Crown of a steered wheel's fork on a heavy cart: it joins the fork's two sides, hangs them on a slewing bearing and is turned by a pinion. Datum: steering axis, underside of the crown; z up.

- Gear case below: M10 screws at (±45, 68), 8 mm dowels at (±22, 68).
- Removable cheek below: M10 screws from underneath at (±58, −60); its inner face, at y −45, needs a stop.
- Bearing: 240 × 28 mm, underside at z 20, twelve M8 on a 217 mm circle. Its inner ring, under 190 mm across, must turn freely.
- Pinion: module 2.5, 22 teeth, 165 mm from the axis, z 19 to 47; ratio 5:1.
- A reducer 105 mm across passes through the middle.
- A screw at (0, −127) on top strikes end stops at ±110°. The stops are screw heads on the same radius, which hang from the fixed plate at z 53 down to z 45; the crown turns beneath them.
- 11 kN upward, 1.1 kN m of tilt, 320 N m of steering torque.
- Room: 300 mm across. Two per cart, 40 a year.

Ratio and centre distance ask for 110 teeth of module 2.5, a 280 mm tip circle. The bearing needs a 240 mm seat at the same height, so I put the teeth round the seat in one piece. Between tooth root and seat 14 mm of steel remains. Separate parts would add height and a joint.

The tooth force is 320 / 0.1375 = 2.3 kN on a 23 mm face, which is light. The material is 42CrMo4, because one blank must give hardened teeth and a tough floor for threads. It is turned from a rolled ring, hobbed, induction hardened, and then ground in the seat.

The floor is 20 mm thick and relieved by 2 mm inside 192 mm, so the inner ring runs free. The bore is 108 mm.

One case dowel meets a hole and the other a slot, which forgives their spacing. Two more dowel holes at (±58, −41) hold pins against the cheek's face, so it returns to its place along the axle. Sideways its screws, in 11 mm holes, leave it 0.5 mm each way, so the axle's bearing must set it there before they are tightened.

The model, in FreeCAD:

```python
"""Steering gear. The crown of the fork: it holds the slewing bearing's outer ring and carries the steering teeth."""

import math
import FreeCAD as App
import Part
from FreeCAD import Vector

FORK_Y = 45
CHEEK_T = 30
EAR_HOLE = 58
BACKLASH = 0.1
CROWN_PIN_HOLE = (8, 11)
STOP_THREAD = (8, 14)
CROWN_Y, CROWN_SCREW_X, CROWN_PIN_X = 68, 45, 22  # screws and dowels of the gear case
PIN_SLOT = (10, 8.03)  # length and width: of the gear case's two dowels, one meets a hole and the other a slot that points at it
STEER_MODULE = 2.5
STEER_TEETH = 110
CROWN_D, CROWN_H, CROWN_BORE, CROWN_SEAT, CROWN_RELIEF = 260, 43, 108, 20, 192
SLEW_D = 240
SLEW_OUTER_PCD = 217
SLEW_HOLES = 12
STOP_R = 127
PITCH = {3: 0.5, 4: 0.7, 5: 0.8, 6: 1, 8: 1.25, 10: 1.5, 12: 1.75, 20: 2.5}
CLEAR = {3: 3.4, 4: 4.5, 5: 5.5, 6: 6.6, 8: 9, 10: 11, 12: 13.5, 20: 22}
HEAD_ROOM = {6: 11, 10: 18}
Z = Vector(0, 0, 1)


def polar(radius, degrees):
    return radius * math.cos(math.radians(degrees)), radius * math.sin(math.radians(degrees))


def ring_of(radius, count, start=0):
    return [polar(radius, start + 360 * k / count) for k in range(count)]


CROWN_SCREWS = [(s * CROWN_SCREW_X, CROWN_Y) for s in (-1, 1)]
CHEEK_SCREWS = [(s * EAR_HOLE, -FORK_Y - CHEEK_T / 2) for s in (-1, 1)]
CROWN_PINS = [(s * x, y) for x, y in ((CROWN_PIN_X, CROWN_Y), (EAR_HOLE, CROWN_PIN_HOLE[0] / 2 - FORK_Y)) for s in (-1, 1)]  # the first two stand in the gear case; the cheek is pushed against the last two


def turned(profile):
    """A round piece from its half section (r, z)."""
    points = [Vector(r, 0, z) for r, z in profile]
    face = Part.Face(Part.makePolygon(points + points[:1]))
    return face.revolve(Vector(0, 0, 0), Z, 360)


def tip_d(module, teeth):
    return module * (teeth + 2)


def toothed(module, teeth):
    """A 20 degree involute spur gear with a tooth on +x."""
    pitch = module * teeth / 2
    base, tip, root = pitch * math.cos(math.radians(20)), pitch + module + 0.2, pitch - 1.25 * module  # the root lies outside the base circle
    involute = lambda r: math.sqrt(r * r / base / base - 1) - math.acos(base / r)
    half = lambda r: math.degrees((math.pi * module / 2 - BACKLASH) / 2 / pitch + involute(pitch) - involute(r))
    step = 360 / teeth
    flank = [(r, half(r)) for r in (root, (root + tip) / 2, tip)]
    tooth = [
        [(r, -a) for r, a in flank],
        [(tip, -half(tip)), (tip, 0), (tip, half(tip))],
        flank[::-1],
        [(root, half(root)), (root, step / 2), (root, step - half(root))],
    ]
    edges = []
    for k in range(teeth):
        for arc in tooth:
            points = [Vector(*polar(r, a + k * step), 0) for r, a in arc]
            edges.append(Part.Arc(*points).toShape())
    return Part.Face(Part.Wire(edges))


def tooth_gaps(module, teeth, z0, z1):
    gear = toothed(module, teeth).extrude(Vector(0, 0, z1 - z0))
    gaps = Part.makeCylinder(tip_d(module, teeth) / 2 + 1, z1 - z0).cut(gear)
    return gaps.translated(Vector(0, 0, z0))


def sink(at, top, diameter, depth):
    return Part.makeCylinder(diameter / 2, depth, Vector(at[0], at[1], top - depth))


def tapped(at, top, size, depth):
    """A blind tapped hole, drilled three pitches deeper than its thread."""
    return [sink(at, top, size, depth),
            sink(at, top, round(size - PITCH[size], 1), depth + 3 * PITCH[size])]


def through(places, diameter, depth):
    return [sink(at, depth, diameter, depth) for at in places]


def pin_slot(at, depth, size=PIN_SLOT):
    x, y = at
    r = size[1] / 2
    c = size[0] / 2 - r
    a, b = Vector(x - c, y - r, 0), Vector(x + c, y - r, 0)
    d, e = Vector(x + c, y + r, 0), Vector(x - c, y + r, 0)
    wire = Part.Wire([
        Part.LineSegment(a, b).toShape(),
        Part.Arc(b, Vector(x + c + r, y, 0), d).toShape(),
        Part.LineSegment(d, e).toShape(),
        Part.Arc(e, Vector(x - c - r, y, 0), a).toShape(),
    ])
    return Part.Face(wire).extrude(Vector(0, 0, depth))


CROWN_TIP, CROWN_FLOOR = tip_d(STEER_MODULE, STEER_TEETH) / 2, CROWN_SEAT - 2
CROWN_PROFILE = [(CROWN_BORE / 2, 0), (CROWN_D / 2 - 1, 0), (CROWN_D / 2, 1), (CROWN_D / 2, CROWN_SEAT), (CROWN_TIP - 0.5, CROWN_SEAT),
                 (CROWN_TIP, CROWN_SEAT + 0.5), (CROWN_TIP, CROWN_H - 0.5), (CROWN_TIP - 0.5, CROWN_H), (SLEW_D / 2 + 1, CROWN_H), (SLEW_D / 2, CROWN_H - 1),
                 (SLEW_D / 2, CROWN_SEAT), (CROWN_RELIEF / 2, CROWN_SEAT), (CROWN_RELIEF / 2, CROWN_FLOOR), (CROWN_BORE / 2, CROWN_FLOOR)]
CROWN_SINK = 10.5

# turned by half a tooth, so that the seam falls in a gap and splits no tooth
gear = turned(CROWN_PROFILE).rotated(Vector(0, 0, 0), Z, 180 / STEER_TEETH)

holes = through(ring_of(SLEW_OUTER_PCD / 2, SLEW_HOLES), 8, CROWN_SEAT)
for at in CROWN_SCREWS:
    holes.append(sink(at, CROWN_FLOOR, CLEAR[10], CROWN_FLOOR))
    holes.append(sink(at, CROWN_FLOOR, HEAD_ROOM[10], CROWN_SINK))
holes += through(CHEEK_SCREWS, 10, CROWN_SEAT)
holes += through(CROWN_PINS[1:], CROWN_PIN_HOLE[0], CROWN_SEAT)
holes.append(pin_slot(CROWN_PINS[0], CROWN_SEAT))
holes += tapped((0, -STOP_R), CROWN_H, *STOP_THREAD)
gear = gear.cut(holes)
gear = gear.cut(tooth_gaps(STEER_MODULE, STEER_TEETH, CROWN_SEAT, CROWN_H))

result = gear
Part.show(result)
```
